Three LR41 button cells lie end to end in the back of a talking toy. One of these pieces at each end of the stack takes the current to a soldered lead.

Datum: the stack's centre; x along the stack, z towards the door.

- Cells: Ø7.9, stack 9.9 to 10.8 long, put in from the door's side. At least 0.5 N of contact force at any length.
- Bay: end wall from x 8.6 to 10.5, its top at z 3.2. Inside it a pocket 5.4 wide, from x 4.8 to the wall, goes down to z −10.4.
- Outside the wall: a slot 1.2 × 5.2 through a floor that lies between z 2.8 and 4.2.
- Door: inner face at z 4.2.
- The bay's ABS box ends at z −11.8; the lead is soldered on after fitting.
- Up to 45 mA; damp hands.
- 120,000 a year. It goes in by hand from the door's side and stays when cells are changed.

Current, spring and fastening can all come from one strip of phosphor bronze, 5 × 0.3 mm, blanked and bent, then nickel plated against damp.

It hangs over the end wall like a clip. The two legs stand 1.6 mm apart and grip a wall of 1.9. The outer leg drops through the slot, where barbs 5.8 mm across catch under the floor. It carries on to z −17.2, with a 1.5 mm hole for the lead at −15.4, clear of the ABS when the iron comes.

The inner leg goes down the pocket and turns up again as a spring about 10 mm long. The depth of the pocket is what makes it soft enough: clamped at its foot it would give 3.8 N/mm, and the bend softens that. Its nose stands 0.9 mm inside the end of the longest stack and 0.45 inside the shortest, where I expect 0.8 N or more. Above the nose the strip leans outward, so a cell slides in without catching.

CAD program (build123d, mm):

```python
"""Contact. x and y start at the stack's centre, but z = 0 lies 21.2 mm (CELL_Z) below it: take 21.2 from a z here to get the brief's."""

from build123d import *

CUT = Mode.SUBTRACT
TORSO_DEPTH = 27
CELL_Z = 21.2
CELL_H = 3.6
CELLS = 3
BAY_HALF = 8.6
BAY_WALL = 1.4
BAY_END_WALL = 1.9
POCKET_Z = 10.8
DOOR_T = 1.6
CONTACT_W, CONTACT_T, CONTACT_BEND, CONTACT_SET, CONTACT_GRIP = 5, 0.3, 0.6, 0.9, 0.15  # the set presses three of the thinnest cells with 0.8 N
CONTACT_TAG_Z, CONTACT_HOLE, CONTACT_HOLE_AT, CONTACT_BARB, CONTACT_BARB_L = 4, 1.5, 1.8, 0.4, 1.8
DOOR_Z = TORSO_DEPTH - DOOR_T
CONTACT_BARB_Z = DOOR_Z - BAY_WALL - 0.2


def bar(d, start, end):
    way = Vector(end) - Vector(start)
    return Solid.make_cylinder(d / 2, way.length, Plane(start, z_dir=way))


TAG_X, JAW_X = BAY_HALF + BAY_END_WALL + CONTACT_T / 2 - CONTACT_GRIP, BAY_HALF - CONTACT_T / 2 + CONTACT_GRIP
CONTACT_NOSE_X, CONTACT_LOW = CELLS * CELL_H / 2 - CONTACT_SET + CONTACT_T / 2 - 0.05, POCKET_Z + 0.5
CONTACT_LINE = [(TAG_X, CONTACT_TAG_Z), (TAG_X, DOOR_Z - 0.25), (JAW_X, DOOR_Z - 0.25), (JAW_X - 0.2, CONTACT_LOW), (JAW_X - 2, CONTACT_LOW),
                (CONTACT_NOSE_X, CELL_Z), (CONTACT_NOSE_X + 2, CELL_Z + 3.2)]

with BuildPart() as part:
    with BuildLine(Plane.XZ) as line:
        FilletPolyline(*CONTACT_LINE, radius=CONTACT_BEND + CONTACT_T / 2)
    with BuildSketch(Plane((TAG_X, 0, CONTACT_TAG_Z))):
        Rectangle(CONTACT_T, CONTACT_W)
    sweep(path=line.line)
    with BuildSketch(Plane.YZ.offset(TAG_X)):  # barbs that catch under the floor of the door's recess
        half = CONTACT_W / 2
        Polygon((-half, CONTACT_BARB_Z - CONTACT_BARB_L), (half, CONTACT_BARB_Z - CONTACT_BARB_L), (half + CONTACT_BARB, CONTACT_BARB_Z),
                (-half - CONTACT_BARB, CONTACT_BARB_Z), align=None)
    extrude(amount=CONTACT_T / 2, both=True)
    add(bar(CONTACT_HOLE, (BAY_HALF + 0.5, 0, CONTACT_TAG_Z + CONTACT_HOLE_AT), (BAY_HALF + 3, 0, CONTACT_TAG_Z + CONTACT_HOLE_AT)), mode=CUT)

result = part.part
```
